- Four of these a year edge the square cockpit floor of a small crewed aircraft and tie its corner posts together.
- Datum: the rail's middle, on its centre line; x along, z up.
- A 50 mm square post stands against the inner side at each end, its centre at x = ±425 and its face 25 mm from the centre line. One M10 through each.
- A second rail meets each post at the same height from the other side, with its own M10 through the post. The two bolts must not meet.
- Floor sheet at z = -25: M8 at x = -375, 0 and 375.
- A seat rail crosses on top, at z = +25 and 45 degrees: M10 at x = 300.
- A foot sits under one of the end floor bolts. Allow 5 kN upward there in a hard landing.
- Outdoors, dry weather.

A foot pushing up 50 mm from a post gives 5,000 × 0.05 × 0.8/0.85 = 235 N m. A 50 x 50 x 2 mm tube in 6061-T6 keeps 4,530 mm³ where a bolt pierces it, so the stress is 52 MPa. The section follows from the faces it must meet, not from strength.

The rail is sawn to 900 mm, which ends it flush with the posts' outer faces. The post bolts pass 8 mm above the middle. Turned over, the same rail has them 8 mm below, so two bolts crossing in a post are 16 mm apart and one drilling serves all four sides.

All six holes are 15 mm, for a bonded crush sleeve that takes M8 or M10. The upright holes run right through on the middle line, so they still line up when the rail is flipped. Powder coat protects it outdoors.

The model, in build123d:

```python
"""Floor rail."""

from math import sqrt
from build123d import *

TUBE = 50
TUBE_WALL = 2
REACH = 1200  # middle to beam tip
BEAM_AT = 475  # middle to a beam's centre line
POST_AT = BEAM_AT - TUBE
TIP_AT = REACH - TUBE / 2
HALF_WIDTH = BEAM_AT + TUBE / 2
HALF_CELL = BEAM_AT - TUBE / 2
ROLL_POST_AT = -325  # along the two rear beams
CROSS_BAR_AT = -300  # along the roll rails
CROSS_BAR_LENGTH = 1170
EYE_AT = 380  # lanyard eye, along the left roll rail
STAGGER = 8  # bolts that cross in a post pass this far above and below the rail's middle
FRAME_HOLE = 10.5
M8_HOLE = 8.4
SLEEVE_HOLE = 15
GROMMET_AT = 360
GROMMET_D = 16
FOOT_H = 30
FLOOR_T = 2
FLOOR_Z = FOOT_H + FLOOR_T
RAIL_Z = FLOOR_Z + TUBE / 2
LOWER_Z = RAIL_Z + 445
UPPER_Z = LOWER_Z + TUBE
ROLL_Z = RAIL_Z + 1010
FLOOR_BOLTS = (-375, 0, 375)  # along each floor rail
SEAT_TUBE, SEAT_TUBE_WALL, SEAT_RAIL_LENGTH = 40, 2, 1140
SEAT_RAIL_AT = 300  # where a seat rail crosses a floor rail
SEAT_RAIL_X = (BEAM_AT - SEAT_RAIL_AT) / sqrt(2)
SEAT_RAIL_Y = (BEAM_AT + SEAT_RAIL_AT) / sqrt(2)
SEAT_BOLTS, FOOTWELL_BOLT = (-40, 110), -300  # each goes on through a spacer and carries the floor
BELT_BAR_Y, BELT_BAR_LENGTH, BELT_X = 245, 470, 215
PANEL_AT = 200
PANEL_SCREW_X = 96
PANEL_SCREW_Z = 40
PANEL_PILOT = 3.8
FAN_Y, FAN_PITCH_Y, ROWS = -378, 174, 5
ROW_Y = [FAN_Y + j * FAN_PITCH_Y for j in range(ROWS)]
LANE_Y = [y + FAN_PITCH_Y / 2 for y in ROW_Y]  # between the rows: controllers, boards, edge blocks
BLOCK_AT = [775 + k * 107 for k in range(4)]
EDGE_BLOCK_Y = LANE_Y[:-1]
EDGE_ACCESS = 13  # an edge block's lower screw goes in through this hole, and clamps the end beam's upper wall alone
BEAM_PILOT = 12.2
M6_HOLE = 6.6
TRAY_BOLTS = (290, 480)
UP = (Align.CENTER, Align.CENTER, Align.MIN)


def upright(xs, d=SLEEVE_HOLE, walls="both"):
    """Holes drilled up through a lying tube: x, offset from the middle, axis, diameter, and the walls pierced (both, near or far)."""
    return [(x, 0, "Z", d, walls) for x in xs]


def level(xs, offset=0, d=SLEEVE_HOLE, walls="both"):
    return [(x, offset, "Y", d, walls) for x in xs]


def both(*xs):
    return [side * x for x in xs for side in (-1, 1)]


def post_holes(z_a, z_b):
    """A post's x is the height: its own Z holes take the bolts along one side of the square frame (a), its Y holes those along the other (b)."""
    return upright(z_a) + level(z_b)


BEAM_HOLES = (upright(both(BEAM_AT)) + upright(both(TIP_AT), FRAME_HOLE, "near") + level(both(POST_AT))
              + upright(both(*BLOCK_AT), M8_HOLE, "near") + upright(both(*BLOCK_AT), BEAM_PILOT, "far"))
PANEL_PILOTS = level([x - PANEL_AT for x in both(PANEL_SCREW_X)], PANEL_SCREW_Z - TUBE / 2, PANEL_PILOT, "far")  # in both front beams, for either hand
ROLL_RAIL_HOLES = level([ROLL_POST_AT]) + upright([CROSS_BAR_AT])
CROSS_BAR_X = (BEAM_AT - CROSS_BAR_AT) / sqrt(2)
ROLL_TOP = ROLL_Z + TUBE / 2
TUBES = {
    "front beam": (TUBE, TUBE_WALL, -REACH, REACH, BEAM_HOLES + PANEL_PILOTS),
    "rear beam": (TUBE, TUBE_WALL, -REACH, REACH, BEAM_HOLES + level([ROLL_POST_AT]) + upright([GROMMET_AT], GROMMET_D, "near")),
    "end beam": (TUBE, TUBE_WALL, -HALF_WIDTH, HALF_WIDTH, upright(both(BEAM_AT)) + upright(EDGE_BLOCK_Y, EDGE_ACCESS, "near") + upright(EDGE_BLOCK_Y, M6_HOLE, "far")),
    "floor rail": (TUBE, TUBE_WALL, -HALF_CELL, HALF_CELL, level(both(POST_AT), STAGGER) + upright([*FLOOR_BOLTS, SEAT_RAIL_AT])),
    "short post": (TUBE, TUBE_WALL, FLOOR_Z, UPPER_Z + TUBE / 2, post_holes([RAIL_Z + STAGGER, UPPER_Z], [RAIL_Z - STAGGER, LOWER_Z])),
    "rear post": (TUBE, TUBE_WALL, FLOOR_Z, ROLL_TOP, post_holes([RAIL_Z + STAGGER, UPPER_Z, ROLL_Z + STAGGER], [RAIL_Z - STAGGER, LOWER_Z, ROLL_Z - STAGGER])),
    "left roll post": (TUBE, TUBE_WALL, LOWER_Z - TUBE / 2, ROLL_TOP, post_holes([], [LOWER_Z, ROLL_Z])),
    "right roll post": (TUBE, TUBE_WALL, UPPER_Z - TUBE / 2, ROLL_TOP, post_holes([UPPER_Z, ROLL_Z], [])),
    "left roll rail": (TUBE, TUBE_WALL, ROLL_POST_AT - TUBE / 2, HALF_CELL, ROLL_RAIL_HOLES + level([POST_AT], -STAGGER) + upright([EYE_AT])),
    "right roll rail": (TUBE, TUBE_WALL, ROLL_POST_AT - TUBE / 2, HALF_CELL, ROLL_RAIL_HOLES + level([POST_AT], STAGGER)),
    "cross bar": (TUBE, TUBE_WALL, -CROSS_BAR_LENGTH / 2, CROSS_BAR_LENGTH / 2, upright(both(CROSS_BAR_X))),
    "belt bar": (TUBE, TUBE_WALL, -BELT_BAR_LENGTH / 2, BELT_BAR_LENGTH / 2, upright(both(SEAT_RAIL_X, BELT_X))),
    "seat rail": (SEAT_TUBE, SEAT_TUBE_WALL, -SEAT_RAIL_LENGTH / 2, SEAT_RAIL_LENGTH / 2, upright([*both(SEAT_RAIL_Y), FOOTWELL_BOLT, *SEAT_BOLTS, BELT_BAR_Y, *TRAY_BOLTS])),
}


def drill_face(side, x, offset, axis, walls):
    """Where a tube's hole starts, with z into the tube."""
    way = -1 if walls == "far" else 1
    return Plane((x, offset, -way * side / 2), z_dir=(0, 0, way)) if axis == "Z" else Plane((x, -way * side / 2, offset), z_dir=(0, way, 0))


name = "floor rail"

side, wall, start, end, holes = TUBES[name]
with BuildPart() as part:
    with BuildSketch(Plane.YZ.offset(start)):
        Rectangle(side, side)
        Rectangle(side - 2 * wall, side - 2 * wall, mode=Mode.SUBTRACT)
    extrude(amount=end - start)
    for x, offset, axis, d, walls in holes:
        with Locations(drill_face(side, x, offset, axis, walls)):
            Cylinder(d / 2, side if walls == "both" else side / 2, align=UP, mode=Mode.SUBTRACT)

result = part.part
```
